The encoder cable leaves a servo motor through a hole in its die-cast cover. This part holds the cable there and closes the hole to IP55. Datum: the cable's axis on the cover's flat pad.

- Cover: 7 mm hole, and two blind M2.5 holes 11.5 mm to either side, across the motor, with 5 mm of thread.
- Screws: M2.5 × 10, with 6 mm washers 0.5 mm thick.
- Cable: 5.5 mm jacket, leaving square to the pad.
- Rubber bush on the cable: 5 mm bore, 9.6 mm outside, 5.1 mm long when free. It must be squeezed against both cover and jacket.
- Room: 15 mm along the motor, 34 mm across it, 25 mm high.
- Needed: 20,000 a year.

Squeezing the bush is what both seals the hole and grips the cable, so the part is built round the bush's seat. It is moulded in PA6 with 30% glass, stiff enough to keep the pressure on.

The seat is 10.3 mm across and 4.3 mm deep, so the bush is shortened by 0.8 mm when the clamp meets the pad. The free rubber has about 7% more volume than the room round the jacket, so it has to press on the cable and bulge a little into the holes. Above the seat a 6.1 mm bore guides the cable up to 10.5 mm from the pad.

Two ears, 6 mm high, take the screws. With the washer, that leaves 3.5 mm of screw in the cover, short of the thread's end. Round pockets in the body make way for the washers.

Four holes cored from below thin the thick corners. All holes lie in the direction in which the mould opens, so it needs no slides.

The model, in CadQuery:

```python
"""Cable clamp."""

import cadquery as cq

CLEARANCE = {2: 2.4, 2.5: 2.9, 3: 3.4}
PLASTIC_DRAFT = 0.5
CLAMP_W = 13
CLAMP_H = 10.5
CLAMP_EAR_W = 8.6
CLAMP_EAR_H = 6
CLAMP_L = 19
CLAMP_SCREW_Y = 11.5
CLAMP_BORE = 6
BUSH_SEAT_D = 10.3
BUSH_SEAT_H = 4.3
CLAMP_CORES = (8.4, 13.4)
CLAMP_SCREWS = [(0, CLAMP_SCREW_Y), (0, -CLAMP_SCREW_Y)]

base = cq.Workplane("XY")
seat = cq.Workplane("XY", origin=(0, 0, BUSH_SEAT_H))
top = cq.Workplane("XY", origin=(0, 0, CLAMP_H))

ears = base.slot2D(2 * CLAMP_SCREW_Y + CLAMP_EAR_W, CLAMP_EAR_W, 90).extrude(
    CLAMP_EAR_H, taper=2 * PLASTIC_DRAFT
)

clamp = (
    cq.Workplane("XY")
    .placeSketch(cq.Sketch().rect(CLAMP_W, CLAMP_L).vertices().fillet(2.2))
    .extrude(CLAMP_H, taper=2 * PLASTIC_DRAFT)
    .faces(">Z")
    .edges()
    .fillet(1.6)
    .union(ears)
)

clamp = (
    clamp.copyWorkplane(top)
    .pushPoints(CLAMP_SCREWS)
    .circle(6.6 / 2)
    .cutBlind(CLAMP_EAR_H - CLAMP_H, taper=2 * PLASTIC_DRAFT)
    .copyWorkplane(base)
    .pushPoints(CLAMP_SCREWS)
    .circle((CLEARANCE[2.5] + 0.1) / 2)
    .cutBlind(CLAMP_EAR_H, taper=PLASTIC_DRAFT)
    # cored out from below
    .copyWorkplane(base)
    .rarray(*CLAMP_CORES, 2, 2)
    .circle(2.2 / 2)
    .cutBlind(CLAMP_H - 2.5, taper=PLASTIC_DRAFT)
    .copyWorkplane(base)
    .circle(BUSH_SEAT_D / 2)
    .cutBlind(BUSH_SEAT_H, taper=2 * PLASTIC_DRAFT)
    .copyWorkplane(seat)
    .circle((CLAMP_BORE + 0.1) / 2)
    .cutBlind(CLAMP_H - BUSH_SEAT_H, taper=PLASTIC_DRAFT)
)

result = clamp
```
